Operators run a painting robot from a door in its side, which also closes the electronics cabinet. The cabinet's opening is 522 x 806 mm. From its centre, the door carries a 7 inch screen 205 mm up, with a body of 171 x 121 mm and M4 threads at 94 x 56 from its own centre. Below it come five standard 22 mm controls in a row. A quarter-turn latch with a 20 mm neck sits 221 mm to the side away from the hinges and 1 mm below the centre, with M4 threads 32 mm above and below its own axis. Foam 10 mm wide round the opening pushes back with 540 N in all, and two upright ribs, 150 mm either side of centre, help the door bear it. Dust must stay out; 120 a year.

The door is a carrier for bought controls and a lid on a foam seal. A flat leaf of 1.5 mm DC01 sheet does both, because the ribs behind it take the bending from the seal. It measures 546 x 830 mm, so it laps the opening by 12 mm, enough to cover the 10 mm of foam.

All openings are laser-cut in one pass, which keeps them true to each other. The screen's window is 172 x 122 mm, half a millimetre clear on each side, with four 4.5 mm holes just outside it. The five controls have 22.3 mm holes at 50 mm pitch, 70 mm above the centre. Their contact blocks then stand clear of each other and of the ribs.

The latch gets a 20.3 mm hole and two small ones. The corners are rounded to 12 mm.

The model, in build123d:

```python
"""Control door."""

from types import SimpleNamespace as Sizes
from build123d import *

SKIN = 1.5
DISH = 10
DOORS = {
    "Control door": Sizes(wall="left", u=(-273, 273), z=(858, 1688), hinge=-1, rise=0, latch_z=1272),
    "Pump door": Sizes(wall="right", u=(11, 283), z=(376, 818), hinge=-1, rise=DISH, latch_z=585),
    "Filling door": Sizes(wall="rear", u=(-32, 318), z=(1305, 1690), hinge=1, rise=0, latch_z=1530),
    "Rear hatch": Sizes(wall="rear", u=(-318, 318), z=(376, 826), hinge=-1, rise=DISH, latch_z=595),
    "Box door": Sizes(wall="box", u=(-155, 153), z=(342, 535), hinge=1, rise=0, latch_z=438.5),
    "Battery door": Sizes(wall="base", u=(-158, 158), z=(64, 302), hinge=1, rise=0, latch_z=183, inset=48),
}
LAP = 12
HATCH_LAP = 16
DOOR_R = 12
LATCH_IN = 40
HINGE_IN = 45
for door in DOORS.values():
    door.lap, door.inset = HATCH_LAP if door.rise else LAP, getattr(door, "inset", HINGE_IN)
SCREEN_Z = 1478
BUTTON_Z = 1343
BUTTON_PITCH = 50
CLEAR = {3: 3.4, 4: 4.5, 5: 5.5, 6: 6.6, 8: 9, 10: 11}
CUT = Mode.SUBTRACT
BELOW = (Align.CENTER, Align.CENTER, Align.MAX)


def corners(x, y, z=0):
    return [Pos(i * x, k * y, z) for i in (-1, 1) for k in (-1, 1)]


def within(frame, places):
    return [frame * p for p in places]


def block(x, y, z, mode=Mode.ADD, r=0):
    """A box between limits, with its upright edges rounded."""
    with BuildSketch(Plane.XY.offset(min(z))) as plan:
        with Locations((sum(x) / 2, sum(y) / 2)):
            size = abs(x[1] - x[0]), abs(y[1] - y[0])
            RectangleRounded(*size, r) if r else Rectangle(*size)
    extrude(plan.sketch, amount=abs(z[1] - z[0]), mode=mode)


def about(size, middle=0):
    return middle - size / 2, middle + size / 2


def holes(places, d, depth):
    if places:
        with Locations(*places):
            Cylinder(d / 2, depth, align=BELOW, mode=CUT)


PANEL_HOLE = 22.3  # IEC 60947-5-1
LATCH_SCREWS = [Pos(0, y, 0) for y in (-32, 32)]
SCREEN_SCREWS = corners(94, 56)
BUTTONS = [Pos(k * BUTTON_PITCH, BUTTON_Z, 0) for k in range(-2, 3)]


def door_size(door):
    return door.u[1] - door.u[0], door.z[1] - door.z[0]


def on_door(door, u, z):
    return Pos(u - sum(door.u) / 2, z - sum(door.z) / 2, SKIN)


def latch_place(door):
    return Pos(-door.hinge * (door_size(door)[0] / 2 - door.lap - LATCH_IN), door.latch_z - sum(door.z) / 2, SKIN)


def latch_holes(door):
    holes([latch_place(door)], 20.3, SKIN)
    holes(within(latch_place(door), LATCH_SCREWS), CLEAR[4], SKIN)


def door_leaf(door):
    block(*map(about, door_size(door)), (0, SKIN), r=DOOR_R)
    latch_holes(door)


door = DOORS["Control door"]
with BuildPart() as leaf:
    door_leaf(door)
    screen = on_door(door, 0, SCREEN_Z)
    block(about(172), about(122, screen.position.Y), (0, SKIN), CUT, 2)
    holes(within(screen, SCREEN_SCREWS), CLEAR[4], SKIN)
    holes(within(on_door(door, 0, 0), BUTTONS), PANEL_HOLE, SKIN)

result = leaf.part
```
